The canopy of a foam seaplane is held by a small turn button, and foam alone would wear out round it. Design the bearing. Datum: the button's axis, where it crosses the foam's surface.
- Button: stem 3.5 mm across, reaching 4.8 down; collar 6.3 mm across, from 0.2 to 1.2 down. Above the surface a bar 1.5 mm thick, from 0.7 to 2.3 up, reaches 6 mm forward and 5 aft.
- The button turns a quarter, from fore-and-aft to crosswise, and must stop at both ends.
- A rubber ring, 3.5 × 1 mm, goes round the stem, to brake it and keep water out.
- A washer 5 mm across, screwed to the stem's end, retains it from below.
- The canopy's tail, 0.7 mm thick, lies on the surface up to 2.3 mm ahead of the axis.
- Foam is available 16 × 13 mm round the axis and 7 deep; below it is the hollow for the wiring.
- Outdoor use; 50,000 a year.

ASA stands sunlight and glues well, and injection moulding gives the bore and the ring's groove in one shot. The mould parts at the upper face.

A flange of 14 × 11 × 1.2 mm spreads the finger's load over the foam. Its oblong shape stops it from turning in its recess. It lies flush, so the canopy's tail can rest on it.

Below hangs a sleeve that ends 4.6 mm under the surface, 0.2 short of the stem's end, so the screw clamps the washer to the stem and the button stays free. The bore is 3.7 mm. Above it a groove 5.1 mm across leaves 0.8 mm for the 1 mm ring, a squeeze of 20%.

One low wall does both stops. It is a quarter ring, 2 mm high with an inner radius of 3.9, and stands beside the bar. The bar's short end meets it when shut, its long end when open.

CAD program (build123d, mm):

```python
"""Latch plate."""

from build123d import *

ROOT_R = 0.3  # inside corners of the injection mouldings
PADDLE_T = 1.5
STOP_R, STOP_T, STOP_H = 3.9, 1, 2  # one low wall on the plate stops the bar's short end when shut and its long end when open
STEM_D, STEM_L, COLLAR_D, COLLAR_T, LATCH_PLAY = 3.5, 4.8, 6.3, 1.2, 0.2
PLATE_W, PLATE_L, PLATE_T, SLEEVE_D, SLEEVE_L = 14, 11, 1.2, 8.8, STEM_L - LATCH_PLAY
WASHER_D = 5
GLAND_D = 5.1
GLAND_L = 1.4

with BuildPart() as plate:
    with BuildSketch():
        RectangleRounded(PLATE_W, PLATE_L, 2)
    extrude(amount=-PLATE_T, taper=2)
    bore, gland, recess, floor = STEM_D / 2 + LATCH_PLAY / 2, GLAND_D / 2, COLLAR_D / 2 + LATCH_PLAY, -COLLAR_T - GLAND_L
    with BuildSketch(Plane.XZ):
        Polygon((0, -PLATE_T), (SLEEVE_D / 2, -PLATE_T), (SLEEVE_D / 2 - 0.1, -2), (WASHER_D / 2 + 0.4, -SLEEVE_L), (0, -SLEEVE_L), align=None)
    revolve(axis=Axis.Z)
    with BuildSketch(Plane.XZ):
        Polygon((0, 0), (recess + 0.1, 0), (recess, -COLLAR_T), (gland + 0.2, -COLLAR_T), (gland, -COLLAR_T - 0.3), (gland, floor),
                (bore, floor), (bore, -SLEEVE_L), (0, -SLEEVE_L), align=None)
    revolve(axis=Axis.Z, mode=Mode.SUBTRACT)
    rings = plate.edges().filter_by(GeomType.CIRCLE)
    fillet([rings.sort_by_distance(corner)[0] for corner in ((SLEEVE_D / 2, 0, -PLATE_T), (recess, 0, -COLLAR_T), (gland, 0, floor))], ROOT_R)
    with BuildSketch():  # stop
        Circle(STOP_R + STOP_T)
        Circle(STOP_R, mode=Mode.SUBTRACT)
        with Locations((PADDLE_T / 2, PADDLE_T / 2)):
            Rectangle(PLATE_W, PLATE_W, align=(Align.MIN, Align.MIN), mode=Mode.INTERSECT)
    extrude(amount=STOP_H)

result = plate.part
```
